- Joins a soccer robot's hip yaw servo to its hip roll joint; 8 a year.
- Datum: centre of the yaw servo's disc face, which looks down, mm.
- All discs: 22 across, eight M2 threads on a 16 circle. Driven ones have a pilot, 8 across and 0.5 high.
- Roll axis: fore and aft, 31 below the datum.
- Roll servo: behind, its driven disc facing forward at 25.95 behind the yaw axis. Its screws can only go in from the front.
- Free disc on the same axis: it faces forward at 23.95 ahead of the yaw axis, and is screwed on from the front. The cap of its bearing, 8 across, goes in at its centre from the front too, and turns against the yoke.
- Between them a servo with its thigh bracket rolls 60° out and 15° in, and sweeps a radius of 26.8.
- Load: 3.7 N m at stall about the roll axis.
- Nothing may stand above the yaw disc's face.

Three discs, one of them square to the other two, with a servo swinging between, ask for a U: a base under the yaw disc and two cheeks down to the roll axis. It is laser-cut from 2 mm 5052-H32 and folded with a gooseneck punch, 47.9 mm between the cheeks.

The base's inner face lies 29 mm from the roll axis. Screw heads take 2 mm of that, which just clears the 26.8 mm sweep.

Only the rear cheek is driven, so stall torque twists the base. At 25 mm wide the surface sees 3 x 3,700 / (25 x 2²) = 111 MPa, about the alloy's shear yield. That is accepted for a brief stall, not for steady load.

The rear disc's screws go in through the front cheek: five 4.2 mm holes in its lower half pass head and driver. The three holes left hold the free disc. The cheeks end in a 12 mm radius, which leaves 1.9 mm outside the driver holes.

CAD program (build123d, mm):

```python
"""Hip yoke, drawn upside down: the origin is the yaw disc's centre, z points down and x to the rear."""

import math
from build123d import *

SERVO_W = 35.6
SERVO_H = 35.5
DISC_SPAN = 41.8
DISC_CIRCLE = 16
DISC_FACE = DISC_SPAN / 2
LID_FACE = SERVO_H / 2
BEARING_W = 2.5
IDLER_GAP = DISC_FACE - LID_FACE - BEARING_W  # behind the free disc: a fork that carries it can step over the driven disc's pilot
FORK_T = 2
CHANNEL_T = 1.5
M2_CLEAR = 2.2
HUB_CLEAR = 8.3
CHEEK_R, ROLL_CHEEK_R = 11.5, 12
ACCESS_D = 4.2  # an M2 screw's head and its driver pass
CHANNEL_BACK = 2 * CHANNEL_T  # from the servo's edge to a channel's outer face
SIDE_REACH = SERVO_W / 2 + CHANNEL_BACK
YOKE_RISE = 31
YOKE_SPAN = 2 * (SIDE_REACH + IDLER_GAP + BEARING_W)
YOKE_W = 25  # its base bears the hip's stall torque


def touch(point, centre, radius, side):
    """Where a line from the point touches the circle; side 1 is anticlockwise from the point."""
    dx, dy = point[0] - centre[0], point[1] - centre[1]
    angle = math.atan2(dy, dx) + side * math.acos(radius / math.hypot(dx, dy))
    return centre[0] + radius * math.cos(angle), centre[1] + radius * math.sin(angle)


def disc_holes(centre=(0, 0)):
    """Eight M2 holes on the disc's circle, round the pilot for its hub."""
    with BuildSketch() as holes:
        with Locations(centre):
            Circle(HUB_CLEAR / 2)
            with PolarLocations(DISC_CIRCLE / 2, 8):
                Circle(M2_CLEAR / 2)
    return holes.sketch


def folded(span, t, cheek, radius=None):
    """A U of sheet: the base's outer face on z = 0, span between the cheeks along x, their outline given in y and z."""
    radius, box = radius or t, cheek.bounding_box()
    with BuildPart() as channel:
        with BuildSketch(Plane.XZ):
            RectangleRounded(span + 2 * t, 2 * box.max.Y + 20, radius + t, align=(Align.CENTER, Align.MIN))
            with Locations((0, t)):
                RectangleRounded(span, 2 * box.max.Y + 20, radius, align=(Align.CENTER, Align.MIN), mode=Mode.SUBTRACT)
        extrude(amount=box.size.X + abs(box.center().X), both=True)
        extrude(Plane.YZ * cheek, amount=span, both=True, mode=Mode.INTERSECT)
    return channel.part


def cheek(rise, front=CHEEK_R, rear=CHEEK_R, offset=0, radius=CHEEK_R):
    """A fork's cheek: square through the bend, then straight to a round end with the disc's holes."""
    axis, square = (offset, rise), 2 * FORK_T + 2
    with BuildSketch() as outline:
        with BuildLine():
            first, last = touch((-front, square), axis, radius, -1), touch((rear, square), axis, radius, 1)
            Polyline(first, (-front, square), (-front, 0), (rear, 0), (rear, square), last)
            ThreePointArc(last, (offset, rise + radius), first)
        make_face()
        add(disc_holes(axis), mode=Mode.SUBTRACT)
    return outline.sketch


def roll_fork(rise, width, front):
    """The roll servo's five screws and their driver pass through the front cheek, which lies on that side of x."""
    with BuildPart() as fork:
        add(folded(YOKE_SPAN, FORK_T, cheek(rise, width / 2, width / 2, radius=ROLL_CHEEK_R)))
        with BuildSketch(Plane.YZ):
            with Locations((0, rise)):
                with PolarLocations(DISC_CIRCLE / 2, 5, angular_range=180, endpoint=True):
                    Circle(ACCESS_D / 2)
        extrude(amount=front * YOKE_SPAN, mode=Mode.SUBTRACT)
    return fork.part


with BuildPart() as yoke:
    add(roll_fork(YOKE_RISE, YOKE_W, -1))
    extrude(disc_holes(), amount=FORK_T, mode=Mode.SUBTRACT)

result = yoke.part
```
